Motor spindle and probe of a mains-powered laboratory mixer are never quite in line. A loose link carries the drive between them and gives way if the rotor jams. The datum is the spindle's front end face.

- The spindle has a 4.2 mm square socket, 6.5 mm deep.
- The probe's socket is also 4.2 mm square. Its mouth is 16.5 mm ahead and it is 9 mm deep. It is pushed on blind as the probe is fitted.
- The axes may lie 0.5 mm apart.
- A nut on the spindle must keep the link in place when the probe comes off. It slips on over the link's front end. It has a 7.7 mm recess, 1.5 mm deep, against the spindle's end, and a 6 mm hole ahead of that.
- The link runs at 35,000 rpm with 0.04 N·m. It must break well below 0.6 N·m, where the probe starts to unscrew.
- It must insulate the probe from the spindle.
- Make 5,000 a year.

This part has to be the weakest in the drive, and an insulator. Acetal does both, and it slides in steel sockets without grease. The round neck is 2.8 mm across and yields at about π × 2.8³/16 × 40 MPa = 0.17 N·m. That is four times the running torque. But the neck breaks only when its whole section shears. With acetal's shear strength of about 55 to 65 MPa, that takes π × 2.8³/12 × 55 to 65 MPa = 0.32 to 0.37 N·m, less than two thirds of what unscrews the probe. A 3.5 mm neck would yield at 0.34 N·m but break only at 0.62 to 0.73 N·m, so the probe would start to unscrew first. The exact figure is to be tested.

Each end is a 3.9 mm square with 0.3 mm of play. Over the 8.5 mm that enters the probe, this allows about 2° of tilt. An offset of 0.5 mm over the 24 mm between the sockets' middles needs 1.2°. A 1.8 mm chamfer on the front end finds the probe's socket. The flange's float lets the link tilt by 0.3/7.2, or 2.4°, so its front end, 25 mm ahead of the spindle, can hang 1.2 mm off the axis. With the 0.5 mm offset that makes 1.7 mm, and the chamfer catches 1.9 mm however the squares are turned. A 1.4 mm chamfer could miss: toward a flat of the socket it catches 1.55 mm at best.

The front square measures 5.5 mm over its corners, so the nut's 6 mm hole passes it but stops the 7.2 mm flange. The flange is 1.2 mm thick and floats by 0.3 mm.

The link is injection moulded with the parting line along the squares' corners. Their faces then release without draft.

The part in build123d (millimetres):

```python
"""Drive link. z = 0 is its front end, in the probe; the spindle's front end face, the datum, is at z = 25."""

import math
from build123d import *

TALL = 30
SPINDLE_X = -24
LINK_X, LINK_L, LINK_SQUARE, LINK_HEAD, LINK_POINT, LINK_NECK = -49, 31, 3.9, 9.5, 1.8, 2.8
LINK_FLANGE, LINK_FLANGE_T, LINK_FLOAT = 7.2, 1.2, 0.3
LINK_FLANGE_Z = SPINDLE_X - LINK_X - LINK_FLOAT - LINK_FLANGE_T


def prism(outline, z=0, top=TALL, taper=0):
    face = outline.face().moved(Pos(0, 0, z))
    return Solid.extrude_taper(face, (0, 0, top - z), taper) if taper else Solid.extrude(face, (0, 0, top - z))


def block(x, y, length, width, z=0, top=TALL, taper=0):
    return prism(Face.make_rect(length, width).moved(Pos(x, y)), z, top, taper)


def post(x, y, d, z=0, top=TALL, taper=0):
    """A round boss, peg or hole that is d across at z."""
    plane, lean = Plane.XY.shift_origin((x, y, 0)).offset(z), (top - z) * math.tan(math.radians(taper))
    return Solid.make_cone(d / 2, d / 2 - lean, top - z, plane) if taper else Solid.make_cylinder(d / 2, top - z, plane)


with BuildPart() as link:
    add([block(0, 0, LINK_SQUARE, LINK_SQUARE, *span) for span in ((0, LINK_HEAD), (LINK_FLANGE_Z, LINK_L))], rotation=(0, 0, 45))
    add([post(0, 0, LINK_NECK, LINK_HEAD, LINK_FLANGE_Z), post(0, 0, LINK_FLANGE, LINK_FLANGE_Z, LINK_FLANGE_Z + LINK_FLANGE_T)])
    chamfer(link.edges().group_by(Axis.Z)[0], LINK_POINT)
    chamfer(link.edges().group_by(Axis.Z)[-1], 0.5)

result = link.part
```
